- Returns the sear of a breaker's trip mechanism and keeps it engaged.
- Datum: the axis of the sear's 3.5 mm pivot pin, at the mechanism's middle plane. y points to the supply end, z out of the panel.
- Sear: 8.9 to 10.1 mm left of the middle. The spring pushes its tail toward -y; in the tripped state the tail's face is at y 2.9, z -5.5.
- An ear of the trip bar fills the pin from 7 to 8.8 mm left. The cradle swings within 1 mm of the middle.
- Anchor: a 1.3 mm hole at y 6, z -2, in a frame plate 10.2 to 11.4 mm left.
- Torque: 1 to 2.5 N mm over the sear's 22° of travel. The overload trip has only about 19 N mm for the whole release.
- 10,000 operations, dry indoor air, 100,000 pieces a year.

The torque has to stay small over 22°, which suits a torsion spring of thin wire wound round the pin that is already there. Spring steel wire, 0.35 mm thick, makes 4.75 turns of 4.5 mm mean diameter. Its rate is 206,000 × 0.35⁴/(64 × 4.5 × 4.75) = 2.3 N mm per radian. Opened by 33° to 55° in use, it gives 1.3 to 2.2 N mm. Wire of 0.5 mm would be four times as stiff and take a good part of the trip's 19 N mm.

The coil is 4.15 mm inside and widens as it is loaded, so it stays free of the pin. It sits between the cradle and the trip bar's ear, and cannot stand next to the sear. Its free leg therefore has a 4 mm crank that runs past the ear and lies behind the sear's tail, covering 0.7 mm of its thickness. The other leg turns outward through the frame's hole, and its last 1.5 mm is bent up outside the frame. With a straight end the coil could slide 3.4 mm along the pin toward the cradle, and 0.7 mm is enough to slip the crank off the tail. The bent end stops it after 0.3 mm, which leaves 0.4 mm of cover. The other way, the ear stops the coil after 0.3 mm. That keeps the crank's end off the frame, where the edge of the trip bar's window could catch it and hold the sear. The leg goes through the hole straight, and is bent once the frame is on and before the handle lever is fitted. The lever's fork passes 3.7 mm from the bent end.

CAD program (FreeCAD, mm):

```python
"""Sear spring, drawn as fitted in the tripped state: its coil is opened by 40° from the free shape, and its anchor leg's end is bent over."""

from math import asin, atan2, cos, degrees, hypot, radians, sin, sqrt, tau

import FreeCAD as App
import Part
from FreeCAD import Vector

PLAY = 0.1
TRIP_PIVOT, SPRING_HOLE, SPRING_HOLE_D = Vector(139, 43, 0), Vector(145, 41, 0), 1.3
SEAR_TAIL = 1.9
BAR_SIDE = 3
BAR_ARM = 5.2
BAR_LEAN = 12
LIFTED = 7
FRAME_T = 1.2
FRAME_X = 10.2
LEVER_X = FRAME_X + FRAME_T + PLAY


def heading(v):
    return degrees(atan2(v.y, v.x))


def polar(r, angle):
    return Vector(r * cos(radians(angle)), r * sin(radians(angle)), 0)


def rotate(v, axis, angle):
    return App.Rotation(axis, angle).multVec(v)


def tangent_arc(start, end, way):
    """Arc from start to end that sets off along the unit vector way."""
    chord = end - start
    length = chord.Length
    middle = start + (way * length + chord) * (length / (2 * (length + way.dot(chord))))
    return Part.Arc(start, middle, end).toShape()


def bent_wire(d, at, way, toward, moves):
    """Wire formed by moves: FEED length, TURN angle, or BEND angle, radius, pitch. Coils rise in pairs of tangent arcs."""
    profile = Part.Wire(Part.Circle(at, way, d / 2).toShape())
    edges = []
    for word, amount, *bend in moves:
        if word == "FEED":
            end = at + way * amount
            edges.append(Part.LineSegment(at, end).toShape())
            at = end
        elif word == "TURN":
            toward = rotate(toward, way, amount)
        else:
            (r, pitch), axis, n = bend, way.cross(toward), round(amount / 100)
            for left in reversed(range(n)):
                inward = rotate(toward, axis, amount / n)
                onward = (inward.cross(axis) * (tau * r) + axis * (pitch if left else 0)).normalize()
                chord = (toward - inward) * r + axis * (pitch * amount / 360 / n)
                lean = chord.dot(way + onward)
                reach = chord.Length ** 2 / (lean + hypot(lean, (way - onward).Length * chord.Length))
                joint = at + (chord + (way - onward) * reach) * 0.5
                joint_way = (chord - (way + onward) * reach).normalize()
                end = at + chord
                edges += [tangent_arc(at, joint, way), tangent_arc(joint, end, joint_way)]
                at, way, toward = end, onward, inward
    return Part.Wire(edges).makePipeShell([profile], True, False)


def side(x, point):
    return Vector(x, point.x, point.y)


def return_spring_wire(d, tip, hand):
    """Coiled round the trip bar's pin, with one leg hooked into the frame."""
    r, corner, start, pitch = 2.25, 1, 4.6, d + 0.05
    hook = SPRING_HOLE + Vector(0, (SPRING_HOLE_D - d) / 2, 0) - TRIP_PIVOT
    first, last = heading(tip) - degrees(asin(r / tip.Length)), heading(hook) + degrees(asin(r / hook.Length))
    wrap = 1620 + last - first
    return d, side(hand * start, tip), side(0, polar(-1, first)), side(0, polar(1, first - 90)), [
        ("FEED", sqrt(tip.Length ** 2 - r ** 2)), ("BEND", wrap, r, hand * pitch), ("FEED", sqrt(hook.Length ** 2 - r ** 2) - corner),
        ("TURN", hand * 90), ("BEND", 90, corner, 0), ("FEED", LEVER_X - start - corner - pitch * wrap / 360)]


def sear_spring_wire():
    """Its free leg is cranked to lie behind the sear's tail."""
    d, crank, corner = 0.35, 4, 1
    tail = rotate(Vector((BAR_SIDE + d) / 2 + SEAR_TAIL, -BAR_ARM, 0), Vector(0, 0, 1), LIFTED - BAR_LEAN)
    _, tip, way, _, ((_, leg), *moves) = return_spring_wire(d, tail, -1)
    return d, tip - Vector(crank + corner, 0, 0), Vector(1, 0, 0), way, [
        ("FEED", crank), ("BEND", 90, corner, 0), ("FEED", leg - corner), ("TURN", 90), *moves,
        ("TURN", 90), ("BEND", 90, d, 0), ("FEED", 0.95)]  # bent up outside the frame, once through its hole


result = bent_wire(*sear_spring_wire())
Part.show(result)
```
